A reclining back must pivot above the rear end of a chair's seat rail, and this piece carries that pivot. The rail is a 38 mm bamboo pole with a 3.2 mm slit in its upright middle plane, open at the rear end. Two M6 bolts cross the slit on the rail's axis, 21 and 56 mm from the end. The pivot is a steel bush, 10 mm across, centred 48 mm above the rail's axis and 12 mm in from its end; it is clamped in a 5 mm slit in the back's upright, which swings about 107° round this piece. A leaning sitter loads the pivot with about 400 N, and a side push on an armrest can add 300 N across the chair. Each chair needs two, so 4,000 a year, for outdoor use.

The leaning load lies in the plane of the slit, so a flat plate is enough. The side push acts 29 mm above the rail and bends the plate to about 110 MPa there. The plate is 3 mm S235, laser cut, tumbled and zinc plated, with 0.2 mm of room in the rail's slit and 2 mm in the upright's, where it has to turn.

The outline is a rounded triangle over the bolts and the pivot. The moment of 400 N x 48 mm = 19 Nm is taken by the bolts 35 mm apart, about 550 N each, which is 30 MPa of bearing on the plate.

The 11 mm corner radius leaves 5.8 mm of steel round the pivot hole, which sees about 12 MPa. That hole is 10.4 mm, so the plate turns freely on the bush however hard the bolt is tightened. The plate's rear edge stops 1 mm inside the rail's end.

The part in CadQuery (millimetres):

```python
"""Seat plate. x is the height above the rail's axis, and y runs forward along it; the rail's rear end is at y = -342."""

import cadquery as cq

SHEET = 3
EYE_R = 8
PLAY = 0.4
BOLT_HOLE = 6.5
SEAT_BOLTS = (-321, -286)
BACK_PIVOT = (48, -330)
BUSH_D = 10


def rounded(corners, r):
    """The outline round circles of one radius."""
    return cq.Workplane("XY").polyline(corners).close().offset2D(r)


plate = (
    rounded([(0, BACK_PIVOT[1]), BACK_PIVOT, (0, SEAT_BOLTS[1])], EYE_R + 3)
    .extrude(SHEET)
    .faces(">Z")
    .workplane(origin=(0, 0, 0))
    .pushPoints([(0, z) for z in SEAT_BOLTS])
    .hole(BOLT_HOLE)
    .pushPoints([BACK_PIVOT])
    .hole(BUSH_D + PLAY)
)

result = plate
```
